This part is the springing heel of a prosthetic foot. Positions run from the leg's axis, heights from the sole's lowest point.

- The main spring lies above it. Its underside, 52 mm wide at the forefoot and 42 mm at the rear, is lowest 122 mm ahead, at 3.2 mm high, and curves up at 270 mm radius ahead and 478 mm behind, as far as 42 mm behind the axis.
- Glue 0.2 mm thick joins them from the toe, 184 mm ahead, to 126 mm ahead.
- A wound band 1.5 mm thick grips both from 144 to 108 mm ahead, and must stay within the 52 mm width.
- The ground meets the heel about 60 mm behind and 12 mm up, on a 15 degree slope.
- Travel: 10 to 20 mm at 942 N.
- Strength: 2,065 N proof, 4,130 N ultimate.
- Room: 60 mm wide, ending 75 mm behind.
- Wet use, left or right foot, 1,500 a year.

The heel must give over 10 mm at 942 N yet survive four times that, so its lever has to shorten as the load grows. The plate follows the main spring to 12 mm ahead of the axis, then leaves it over a hump of 145 mm radius that rolls back against it. Bent about the first point of contact, it would see about 1,400 MPa at the proof load, beyond the laminate's 1,080.

It is carbon fibre and epoxy prepreg, cured in a two-part mould and routed to outline. Moulding compounds such as bakelite serve for shape samples only, and would break in use. One side profile across the whole width lets the plies be plain rectangles. Thickness is 2.7 mm in the arch, which springs, and up to 4.7 mm behind the hump's crest. Notches 2 mm deep take the band, which then measures 51 mm across. The heel end is round and about 54 mm wide. Travel and ultimate strength need testing.

The part in CadQuery (millimetres):

```python
"""Heel plate."""

import math
import cadquery as cq

BUILD_HEIGHT = 152
TOE_Y = -184
HEEL_Y = 68
KEEL_UNDER = dict(y=-122, z=3.2, toe_r=270, arch_r=478)  # the underside of the keel, the main spring above this plate
BOND_LINE = 0.2  # epoxy under the forefoot; further back the plates are free to part and slide, and a sock over the foot keeps grit out
SOLE = dict(y=-130, z=0, toe_r=205, arch_r=570)  # the plate is 2.7 thick in the arch, which springs, and thickens through the hump to 4.7
PARTING_Y = -12  # the heel leaves the keel here
HEEL_TOP = dict(hump_r=145, fall=13, dip_r=40)  # the wide hump rolls onto the keel as the load grows; fall: the slope between hump and dip, in degrees
HEEL_UNDER = dict(hump_r=145, fall=10.5, dip_r=80)  # the dip lies a shoe's heel above the forefoot
FOOT_W = 52
WAIST_R = 150
TOE_W, TOE_R = 48, 23  # the width is drawn on to the tip
HEEL_FLARE_Y = 22  # the heel widens from here, and stands out beside the keel's waist
HEEL_W, HEEL_R = 54, 26  # the width where its round end begins
NOTCH_DEPTH = 2
NOTCH_R = 3.5
WRAP_FRONT = -144
WRAP_REAR = -108
PLATE_TOP = dict(y=KEEL_UNDER["y"], z=KEEL_UNDER["z"] - BOND_LINE, toe_r=KEEL_UNDER["toe_r"] + BOND_LINE, arch_r=KEEL_UNDER["arch_r"] + BOND_LINE)


def on(face, y):
    """The point (y, z) of a spring's face."""
    r = face["toe_r"] if y < face["y"] else face["arch_r"]
    return y, face["z"] + r - math.sqrt(r**2 - (y - face["y"]) ** 2)


def rise(face, y):
    """That face's slope at y, in degrees."""
    return math.degrees(math.asin((y - face["y"]) / (face["toe_r"] if y < face["y"] else face["arch_r"])))


def turned(start, slope, radius, to):
    """The end of an arc that leaves start at one slope and turns to another."""
    r, a, b = math.copysign(radius, to - slope), math.radians(slope), math.radians(to)
    return start[0] + r * (math.sin(b) - math.sin(a)), start[1] - r * (math.cos(b) - math.cos(a))


def heel_wave(face, wave, end):
    """A face of the free heel: the ends and midpoints of its hump and dip, from the parting to the tip."""
    start, slope, fall = on(face, PARTING_Y), rise(face, PARTING_Y), -wave["fall"]
    middle = turned(start, slope, wave["hump_r"], fall)
    tip_slope = math.degrees(math.asin((end - middle[0]) / wave["dip_r"] + math.sin(math.radians(fall))))
    return [
        start,
        turned(start, slope, wave["hump_r"], (slope + fall) / 2),
        middle,
        turned(middle, fall, wave["dip_r"], (fall + tip_slope) / 2),
        turned(middle, fall, wave["dip_r"], tip_slope),
    ]


def face_points(face, wave):
    """The ends and midpoints of a face's four arcs, from toe to heel."""
    low = face["y"]
    front = [on(face, y) for y in (TOE_Y, (TOE_Y + low) / 2, low, (low + PARTING_Y) / 2)]
    return front + heel_wave(face, wave, HEEL_Y)


def heel_profile():
    """The heel plate from the side."""
    top = face_points(PLATE_TOP, HEEL_TOP)
    under = face_points(SOLE, HEEL_UNDER)[::-1]
    profile = cq.Workplane("YZ", origin=(-FOOT_W, 0, 0)).moveTo(*top[0])
    for i in range(1, len(top), 2):
        profile = profile.threePointArc(top[i], top[i + 1])
    profile = profile.lineTo(*under[0])
    for i in range(1, len(under), 2):
        profile = profile.threePointArc(under[i], under[i + 1])
    return profile.close()


def notches():
    """The two notches that hold the wrap flush with the edges and keep it from creeping."""
    return (
        cq.Workplane("XY", origin=(0, (WRAP_FRONT + WRAP_REAR) / 2, -BUILD_HEIGHT))
        .rarray(FOOT_W + 4 * NOTCH_R - 2 * NOTCH_DEPTH, 1, 2, 1)
        .rect(4 * NOTCH_R, WRAP_REAR - WRAP_FRONT)
        .extrude(2 * BUILD_HEIGHT)
        .edges("|Z")
        .fillet(NOTCH_R)
    )


def heel_outline():
    """The heel plate from above."""
    flare = (HEEL_W - FOOT_W) / 2 / (HEEL_Y - HEEL_R - HEEL_FLARE_Y)
    side = [(TOE_W / 2, TOE_Y), (FOOT_W / 2, WRAP_FRONT), (FOOT_W / 2, HEEL_FLARE_Y), (HEEL_W / 2 + flare * HEEL_R, HEEL_Y)]
    return (
        cq.Sketch()
        .polygon([*side, *[(-x, y) for x, y in reversed(side)], side[0]])
        .vertices(">>Y[-2]")
        .fillet(WAIST_R)
        .reset()
        .vertices("<Y")
        .fillet(TOE_R)
        .reset()
        .vertices(">Y")
        .fillet(HEEL_R)
        .reset()
    )


def make_heel_plate():
    outline = cq.Workplane("XY", origin=(0, 0, -BUILD_HEIGHT)).placeSketch(heel_outline()).extrude(2 * BUILD_HEIGHT)
    return heel_profile().extrude(2 * FOOT_W).intersect(outline.cut(notches()))


result = make_heel_plate()
```
